Fitters raise a 170 kg carrier with a toe jack and then set it on stands. They need firm points under its chassis, because the outer wall's edge is too narrow a seat for a jack.

1. Each point stands under the deck, against the inner face of the outer wall. The deck's underside is 89 above the wall's foot.
2. The jack's toe lifts from below. It must find the point level with the wall's foot.
3. The stand has a round spigot of 18 diameter that must enter from below and stop the carrier sliding off.
4. One point may carry half the empty carrier, 0.83 kN.
5. Room: 30 inward from the wall, because a castor swivels beyond that.
6. 800 a year.

Square tube answers both tools: the jack lifts on its end and the spigot enters its bore. A solid bar would need drilling for the spigot.

I take 25 mm tube with a 3 mm wall in S235. The 19 mm bore leaves 0.5 mm round the spigot, and the 25 mm width stays inside the 30 mm of room. A flat side lies against the chassis wall and makes a simple weld there, with a second weld at the deck.

The post is sawn to 89 mm, so its end is flush with the wall's foot and the jack bears on both. The section is about 240 mm², so 0.83 kN gives 3.5 MPa. The tools set the size, not the load.

The sawn ends are tumbled, and the post is coated with the welded chassis.

The model, in CadQuery:

```python
"""Jack post. Square tube, welded under the deck and to the rim, and flush with the rim's foot."""

import cadquery as cq

GROUND_CLEARANCE = 39
DECK_Z = 128
JACK_POST_W, JACK_POST_WALL = 25, 3  # for a toe jack, and for the spigot of a stand

HEIGHT = DECK_Z - GROUND_CLEARANCE
BORE_W = JACK_POST_W - 2 * JACK_POST_WALL

bore = cq.Workplane("XY").rect(BORE_W, BORE_W).extrude(HEIGHT).edges("|Z").fillet(JACK_POST_WALL)

result = (
    cq.Workplane("XY")
    .rect(JACK_POST_W, JACK_POST_W)
    .extrude(HEIGHT)
    .edges("|Z")
    .fillet(2 * JACK_POST_WALL)
    .cut(bore)
)
```
